This piece joins a slab lifter's hanger to the crane hook. Datum: the axis of the tilt cylinders' upper pins for height, the legs' middle plane for depth.
- A one-tonne hook seats 111 mm above the datum, 17 mm behind the legs' middle plane, on the centreline.
- Two legs, 25 mm thick, are welded to its sides. Their inner faces are 129 mm from the centreline at datum height, lean inward by 8° going up, and end 49 mm above the datum.
- Four lugs for the cylinders are welded to its front, in pairs centred 67 mm each side. The pins lie 54 mm in front of the legs' middle plane.
- Load: 6.1 kN at the hook. Each cylinder also pushes up with 3.9 kN or pulls down with 3.7 kN.
- Painted, in a wet shop; 150 a year.

The hook's plane lies behind the legs, and that decides the shape. A flat 12 mm plate centred on the hook would meet only 1.5 mm of the legs' thickness. So I bend the plate by 22°: the upper part stays upright for the hook, and a 52 mm skirt leans forward across the legs' side faces, where it can be welded and can carry the lugs. From 6 mm below the bend, the sides are cut to the legs' 8° lean. Over the bend they run parallel, which leaves a gap of about 2.5 mm to each leg at the bend's lower end.

It is laser-cut from S355 and bent once, round a 45 mm inside radius. The eye is pear-shaped, 56 mm wide above and 40 below. Its lower edge comes within 1 mm of the bend line, where bending would pull a finished hole out of shape, so it is milled afterwards.

Above the eye 19 mm of plate remain. In shear, 6100 N / (2 x 19 x 12 mm²) is 13 MPa. The crown is rounded to 65 mm.

The part in build123d (millimetres):

```python
"""Head plate. The cylinders' upper pins lie at z = 720, the legs' middle plane at y = 0, and the front looks to -y.
AXIS_Z is the axis of the lifter's tilting beam, not of these pins."""

from math import cos, radians, sin, tan
from build123d import *

AXIS_Z = 116
COLLAR_FLAT = 43
LEG_W = 40
LEG_LEAN = 8
LEG_FOOT_X = 228
LEG_FOOT_Z = AXIS_Z + COLLAR_FLAT
HEAD_T, HEAD_Y, HEAD_BEND_Z, HEAD_BEND, HEAD_BEND_R, HEAD_SKIRT = 12, 11, 768, 22, 45, 52
HEAD_EAVE, HEAD_SLOPE, HEAD_CROWN_R = 2, 39, 65
HOOK_D, HOOK_Z, HOOK_TAIL_D, HOOK_TAIL_Z = 56, 803, 40, 789


def leg_x(z, edge=0):
    """The right leg's middle (0), inner (-1) or outer (1) edge at a height."""
    return LEG_FOOT_X - (z - LEG_FOOT_Z) * tan(radians(LEG_LEAN)) + edge * LEG_W / 2 / cos(radians(LEG_LEAN))


def skirt(down, out=0):
    """(y, z) on the leaning skirt of the head plate: down from its bend, and out from its front face."""
    a = radians(HEAD_BEND)
    return (HEAD_Y - HEAD_BEND_R + (HEAD_BEND_R - out) * cos(a) - down * sin(a), HEAD_BEND_Z - (HEAD_BEND_R - out) * sin(a) - down * cos(a))


half, eave = leg_x(HEAD_BEND_Z, -1), HEAD_BEND_Z + HEAD_EAVE
edge = [(leg_x(skirt(down)[1], -1), -down) for down in (HEAD_SKIRT, HEAD_T / 2)] + [(half, 0)]
with BuildPart() as part:
    with BuildSketch(Plane.XZ.offset(-HEAD_Y)) as crown:
        Polygon((-half, HEAD_BEND_Z), (half, HEAD_BEND_Z), (half, eave), (0, eave + half * tan(radians(HEAD_SLOPE))), (-half, eave), align=None)
        fillet(crown.vertices().sort_by(Axis.Y)[-1], HEAD_CROWN_R)
        drop = (HOOK_D - HOOK_TAIL_D) / 2 / (HOOK_Z - HOOK_TAIL_Z)
        flank = [(d / 2 * (1 - drop ** 2) ** 0.5, z - d / 2 * drop) for d, z in ((HOOK_TAIL_D, HOOK_TAIL_Z), (HOOK_D, HOOK_Z))]
        other = [(-x, z) for x, z in flank]
        with BuildLine():  # pear-shaped eye for a one-tonne hook
            Line(*flank)
            ThreePointArc(flank[1], (0, HOOK_Z + HOOK_D / 2), other[1])
            Line(*other[::-1])
            ThreePointArc(other[0], (0, HOOK_TAIL_Z - HOOK_TAIL_D / 2), flank[0])
        make_face(mode=Mode.SUBTRACT)
    extrude(amount=HEAD_T, dir=(0, 1, 0))
    with BuildSketch(Plane((0, HEAD_Y + HEAD_T / 2, HEAD_BEND_Z))):
        Rectangle(2 * half, HEAD_T)
    revolve(axis=Axis((0, HEAD_Y - HEAD_BEND_R, HEAD_BEND_Z), (-1, 0, 0)), revolution_arc=HEAD_BEND)
    with BuildSketch(Location((0, *skirt(0)), (90 - HEAD_BEND, 0, 0))):
        Polygon(*edge, *[(-x, y) for x, y in edge[::-1]], align=None)
    extrude(amount=-HEAD_T)

result = part.part
```
